Design the body-side shell of a toy robot's fixed left fist, the one that shows the thumb and closes the hand. It meets the outer shell on a flat seam, where a stepped rim 1.02 mm wide and 1.3 mm deep waits for it, and a 2.2 mm screw with a 4.2 mm head goes through it into a boss 8.5 mm below the forearm's end and 3 mm behind the centreline. The forearm's 2 mm thick end wall surrounds the wrist with an opening 22.3 mm front to back, reaching 8.1 mm inward from the seam, and the hand must survive a 50 N pull by a child; the yearly need is 100,000.

This shell carries the screw's head, so a 4.7 mm well sinks it below the surface and leaves a 1.8 mm floor to clamp on. The hole is 2.4 mm, free of the thread.

A lip 0.92 mm thick and 1.2 mm high stands past the seam into the outer shell's step. It stops the halves from shifting round the single screw. It's left out at the wrist, where the hollow neck is open, and where the hollows of the fingers and the front stud open onto the seam. The rest of it fits the outer shell's step as that stands.

The pull goes into a flange inside the forearm's end wall, 1.65 mm wider than the opening at front and back, and not into the screw.

The thumb and two fingertips are rounded rods sunk into the palm, which shows a closed hand without separate pieces. A plain rod's tip would overhang the palm's sloping lower edge by about 0.3 mm and catch in a mould that opens square to the seam, so the thumb's underside is filled toward the seam until it meets the palm, with 1° of draft. Walls are 2 mm. A hollow that followed only the palm would leave the fingers, the thumb and the stud on the front up to 4.8 mm thick, with sink marks where the hand is seen, so it reaches into each of them and leaves 2 to 2.6 mm. The material is ABS, injection moulded for its toughness and surface detail, with the gate on the hidden flange.

The model, in build123d:

```python
"""Fist inner left."""

import math
from collections import namedtuple
from functools import cache
from build123d import *

FACE = Plane.XZ
SIDE = Plane.YZ
OUTER = 1
INNER = -1
CUT = Mode.SUBTRACT
WALL = 2.0
DRAFT = 1.5
PIN_DRAFT = 0.7
BORE_DRAFT = 0.6
LIP, LIP_HEIGHT, PLAY = 0.92, 1.2, 0.1
FLOOR = 1.8  # under a screw's head
Screw = namedtuple("Screw", "d length head high pilot clear boss well")
SMALL = Screw(2.2, 6.5, 4.2, 1.83, 1.75, 2.4, 4.6, 4.7)


def both(half):
    """The whole outline from its half."""
    return half + [(-u, v, r) for u, v, r in reversed(half) if u]


def oblong(u0, u1, v0, v1, radius=0):
    return [(u0, v0, radius), (u1, v0, radius), (u1, v1, radius), (u0, v1, radius)]


FIST_OUTLINE = both([(13.6, -0.2, 2), (16, -11, 12), (14.4, -22, 4)])
FIST = {OUTER: [(0, FIST_OUTLINE, 0), (10.4, 0.25, 5), (14.6, both([(10.6, -1, 2), (12.4, -10, 10), (10.6, -17.4, 3)]), 3)],
        INNER: [(0, FIST_OUTLINE, 0), (7.6, 0.2, 4), (12.2, both([(11.4, -0.6, 2), (13, -9, 10), (11, -16.4, 3)]), 2)]}
WRIST, FINGERS, FINGER_R, FIST_SCREW = (8, 11, 2.1), (-10.8, -3.6, 3.6, 10.8), 3.9, (3, -8.5)
THUMB_FILL = [(-10, -17.7, 0), (-0.9, -21.45, 3), (1.46, -15.72, 3), (-7.64, -11.97, 0)]
THUMB_CORE = [(-10.65, -3.5, 1.5), (-9.65, -15.9, 1.5), (-6.55, -15.9, 1.5), (-7.55, -3.5, 1.5)]
THUMB_TIP_CORE = [(-7.35, -16.5, 0), (-2.1, -18.65, 0.9), (-1.35, -16.9, 0.9), (-6.6, -14.7, 0)]


def ring(plane, outline, height=0, side=1):
    """The outline as a wire with rounded corners, at a height or on a slope (height, at v, rise)."""
    level, at, rise = height if isinstance(height, tuple) else (height, 0, 0)
    points = [plane.from_local_coords((u, v, side * (level + rise * (v - at)))) for u, v, _ in outline]
    corners = []
    for before, point, after, (*_, radius) in zip(points[-1:] + points, points, points[1:] + points[:1], outline):
        back, ahead = (before - point).normalized(), (after - point).normalized()
        half = math.radians(back.get_angle(ahead)) / 2
        run = min(radius / math.tan(half), 0.48 * (before - point).length, 0.48 * (after - point).length)
        sag = run * (1 - math.sin(half)) / math.cos(half)
        corners.append((point + back * run, point + (back + ahead).normalized() * sag, point + ahead * run) if radius else (point,))
    edges = []
    for corner, following in zip(corners, corners[1:] + corners[:1]):
        edges += [Edge.make_three_point_arc(*corner)] if len(corner) == 3 else []
        edges.append(Edge.make_line(corner[-1], following[0]))
    return Wire(edges)


def inset(outline, amount):
    """The outline moved inward; outward if the amount is negative."""
    points = [Vector(u, v) for u, v, _ in outline]
    sense = math.copysign(1, sum(a.cross(b).Z for a, b in zip(points, points[1:] + points[:1])))
    moved = []
    for before, point, after, (*_, radius) in zip(points[-1:] + points, points, points[1:] + points[:1], outline):
        come, go = (point - before).normalized(), (after - point).normalized()
        normal = Vector(0, 0, sense).cross(come + go) / (1 + come.dot(go))
        bend = math.copysign(1, sense * come.cross(go).Z)
        moved.append((point.X + amount * normal.X, point.Y + amount * normal.Y, radius and max(radius - bend * amount, 0.3)))
    return moved


def between(first, second, share):
    """A level part of the way from one level to another."""
    mix = lambda a, b: tuple(p + (q - p) * share for p, q in zip(a, b))
    return mix(first[0], second[0]), [mix(a, b) for a, b in zip(first[1], second[1])]


def form(plane, levels, side=1, wall=0):
    """A drafted body lofted through its levels and blended at each; with a wall, the room inside it."""
    stations = []
    for k, (height, outline, _) in enumerate(levels):
        outline = outline if isinstance(outline, list) else inset(levels[0][1], outline)
        level, at, rise = height if isinstance(height, tuple) else (height, 0, 0)
        drop = wall * (0 if k == 0 else 1 if k == len(levels) - 1 else 0.4)
        stations.append(((level - drop - at * rise, 0, rise), inset(outline, wall) if wall else outline))
    steps = [[Vector(q[0] - p[0], q[1] - p[1], b[0][0] + b[0][2] * q[1] - a[0][0] - a[0][2] * p[1]) for p, q in zip(a[1], b[1])] for a, b in zip(stations, stations[1:])]
    lengths = [sum(v.length for v in step) / len(step) for step in steps]
    lofts, last = [], ring(plane, stations[0][1], stations[0][0], side)
    faces = [Face(last)]
    for k, station in enumerate(stations[1:], 1):
        radius, top = levels[k][2] - wall, k == len(levels) - 1
        path = [station]
        if radius > (0.9 if wall else 0):
            turn = max(90 - v.get_angle(Vector(0, 0, math.copysign(1, v.Z))) if top else v.get_angle(w) for v, w in zip(steps[k - 1], steps[k - 1 + (not top)]))
            run = radius * math.tan(math.radians(turn) / 2)
            start = between(station, stations[k - 1], min(run / lengths[k - 1], 0.46))
            end = (station[0], inset(station[1], run)) if top else between(station, stations[k + 1], min(run / lengths[k], 0.46))
            path = [start, between(between(start, end, 0.5), station, 0.5), end]
        wires = [ring(plane, outline, height, side) for height, outline in path]
        lofts += [Shell.make_loft([last, wires[0]], ruled=True)] + ([Shell.make_loft(wires)] if len(wires) > 1 else [])
        last = wires[-1]
    faces += [Face(f.outer_wire()) if f.is_planar else f for shell in lofts for f in shell.faces()] + [Face(last)]
    return Solid(Shell(faces))


def pad(plane, outline, start, end, side=1, draft=DRAFT, blend=0):
    """The outline drawn from one height to another, narrowing as it goes."""
    if not draft and not blend:
        return Solid.extrude(Face(ring(plane, outline, start, side)), plane.z_dir * side * (end - start))
    return form(plane, [(start, outline, 0), (end, abs(end - start) * math.tan(math.radians(draft)), blend)], side)


def turned(plane, spot, profile, side=1):
    """A profile of (radius, height) or (radius, height, corner radius) revolved about the plane's normal at a spot."""
    section = Plane(plane.from_local_coords((*spot, 0)), x_dir=plane.x_dir, z_dir=plane.x_dir.cross(plane.z_dir * side))
    return Solid.revolve(Face(ring(section, [(*p, 0)[:3] for p in profile])), 360, Axis(section.origin, plane.z_dir))


def post(plane, spot, d, root, tip, side=1, draft=PIN_DRAFT, blend=0):
    """A round post or core pin of diameter d at its tip, drafted toward its root."""
    flare = abs(tip - root) * math.tan(math.radians(draft))
    return turned(plane, spot, [(0, root), (d / 2 + flare, root), (d / 2, tip, blend), (0, tip)], side)


def bore(plane, spot, d, start, end, side=1):
    return post(plane, spot, d, start, end, side, 0)


def boss(plane, spot, screw, root, tip, side=1):
    """A boss for a thread-forming screw, with a tapered pilot hole."""
    length, way, r = abs(tip - root), math.copysign(1, root - tip), screw.pilot / 2
    deep, slope = min(length, 8 * screw.pilot), math.tan(math.radians(BORE_DRAFT))
    hole = [(r + 0.3, tip), (r + 0.04, tip + 0.3 * way), (r + 0.04 - deep * slope, tip + deep * way)] + ([(0, tip + deep * way), (0, root)] if deep < length else [])
    return turned(plane, spot, hole + [(screw.boss / 2 + length * slope, root), (screw.boss / 2, tip)], side)


def capsule(start, end, radius):
    start, end = Vector(start), Vector(end)
    length = (end - start).length
    axis = Plane(start, z_dir=end - start)
    tip = radius * math.sqrt(0.5)
    with BuildPart() as rod:
        with BuildSketch(Plane(start, x_dir=axis.x_dir, z_dir=-axis.y_dir)):
            with BuildLine():
                ThreePointArc((0, -radius), (tip, -tip), (radius, 0))
                Line((radius, 0), (radius, length))
                ThreePointArc((radius, length), (tip, length + tip), (0, length + radius))
                Line((0, length + radius), (0, -radius))
            make_face()
        revolve(axis=Axis(start, axis.z_dir))
    return rod.part.solid()


def bosses(plane, spots, screw, side, reach=50, seat=0):
    return [boss(plane, spot, screw, reach, seat, side) for spot in spots]


def wells(plane, spots, screw, side, reach=50, seat=0):
    """The bores in which screw heads sink."""
    return [post(plane, spot, screw.well, reach, seat + FLOOR, side) for spot in spots]


def well_walls(plane, spots, screw, side, reach=50, seat=0):
    return [post(plane, spot, screw.well + 2.6, reach, seat, side) for spot in spots]


def screw_holes(plane, spots, screw, side, seat=0):
    return [bore(plane, spot, screw.clear, seat - 0.5, seat + FLOOR + 0.5, side) for spot in spots]


def rim(room, plane):
    """The inner edge of a half shell's parting face."""
    return max((f for f in room.faces().filter_by(GeomType.PLANE) if abs(plane.to_local_coords(f.center()).Z) < 1e-4), key=lambda f: f.area).outer_wire()


def lip(room, plane, side):
    """The lip that stands past the parting."""
    edge = rim(room, plane)
    return Solid.extrude(Face(edge.offset_2d(LIP), [edge]), plane.z_dir * -side * LIP_HEIGHT)


def rebate(room, plane, side):
    """The step that takes the other half's lip."""
    return Solid.extrude(Face(rim(room, plane).offset_2d(LIP + PLAY)), plane.z_dir * side * (LIP_HEIGHT + PLAY))


def fist_form(side, wall=0):
    half_x, half_y, neck = WRIST
    with BuildPart() as body:
        add([form(SIDE, FIST[side], side, wall), form(SIDE, [(0, oblong(-half_y, half_y, -6, neck + 1.6 + 2 * wall, 0.5), 0), (half_x, 0.15, 0)], side, wall)])
    return body.part


@cache
def fist_skin(side):
    half_x, half_y, neck = WRIST
    with BuildPart() as skin:
        add(fist_form(side))
        add(pad(SIDE, oblong(-half_y - 1.8, half_y + 1.8, neck + 0.15, neck + 1.7), 0, half_x - 1.6, side, 0.7))  # wrist flange
        flank = FIST[side][1][0]
        add(form(SIDE, [(0, oblong(-15, 15, -3.4, -0.9, 0.8), 0), (flank - 1, 0.12, 0), (flank + 2.4, oblong(-12.9, 12.9, -3.2, -1.2, 0.6), 0)], side))  # cuff
        add([post(SIDE, (y, -21.4 + 0.08 * abs(y)), 2 * FINGER_R - 0.9, 0, 12.6 if side == OUTER else 8.4, side, blend=3.2) for y in FINGERS])
        with BuildPart():  # the studded plate on the thumb's side
            add(turned(FACE, (0, -14.5), [(0, 13), (5.8, 13), (5.4, 16.3), (3.8, 16.3), (3.5, 17.2, 0.4), (0, 17.2)]))
            add(pad(SIDE, oblong(-20, 0, -25, 0), 0, 10, side, 0), mode=Mode.INTERSECT)
        if side == OUTER:
            add(turned(SIDE, (0, -9), [(0, 13.4), (5.4, 13.4), (5, 15.4), (3.4, 15.4), (3.1, 16.3, 0.4), (0, 16.3)]))
        else:
            add([capsule((-8.2, 0.9 * y, -18.6), (-10.4, 0.85 * y, -15.6), 2.8) for y in FINGERS[2:]])  # finger tips
            add([capsule((-10, -9, -5), (-10.6, -8.2, -14.4), 3.6), capsule((-10.8, -7, -15.6), (-10.4, -2.6, -17.4), 3)])  # thumb
            add(pad(SIDE, THUMB_FILL, 6.5, 10.5, side, 1))  # fills the thumb's underside down to the palm, so that the mould can open
            add(wells(SIDE, [FIST_SCREW], SMALL, side), mode=CUT)
    return skin.part


def inner_cores():
    """The hollow's reach into the inner half's fingers, thumb and stud; all of it draws toward the seam."""
    half, cores = 1.55, []
    for y in FINGERS:  # these pass through the lip
        low = -21.4 + 0.08 * abs(y) - half
        cores.append(pad(SIDE, [(y - half, low, 1.5), (y + half, low, 1.5), (y + half, -18.6, 0), (y - half, -18.6, 0)], -2, 8.4 - WALL, INNER, PIN_DRAFT))
    for y in FINGERS[2:]:  # finger tips
        outline = [(0.9 * y - 0.6, -19.2, 0), (0.9 * y + 0.6, -19.2, 0), (0.85 * y + 0.6, -15.7, 0), (0.85 * y - 0.6, -15.7, 0)]
        cores.append(form(SIDE, [(4, outline, 0), ((8.9, -18.6, 0.73), 0.06, 0)], INNER))
    cores.append(form(SIDE, [(5, THUMB_CORE, 0), ((10.5, -5, -0.064), 0.07, 0), ((11.4, -5, -0.064), 0.8, 0)], INNER))
    cores.append(form(SIDE, [(4.5, THUMB_TIP_CORE, 0), (10.8, 0.07, 0), (11.3, 0.52, 0)], INNER))
    cores.append(turned(FACE, (0, -14.5), [(0, 12.5), (3.5, 12.5), (3.4, 14.3), (1.6, 14.3), (1.5, 15.2), (0, 15.2)]))  # stud
    cores.append(pad(SIDE, oblong(-16, -12, -21.5, -10.8), 0, 1.5, draft=0))  # the lip ends above the stud's hollow
    return cores


def fist(side):
    room = fist_form(side, WALL)
    with BuildPart() as part:
        add(fist_skin(side))
        with BuildPart(mode=CUT):
            add([room] + ([rebate(room, SIDE, side)] if side == OUTER else []))
            add((bosses if side == OUTER else well_walls)(SIDE, [FIST_SCREW], SMALL, side), mode=CUT)
        if side == INNER:
            add(lip(room, SIDE, side))
            add(screw_holes(SIDE, [FIST_SCREW], SMALL, side) + [pad(SIDE, oblong(-12, 12, 0, 10), 0, 2, draft=0)], mode=CUT)
            add(inner_cores(), mode=CUT)
    return part.part


@cache
def make_fist_inner_left():
    return fist(INNER)


result = make_fist_inner_left()
```
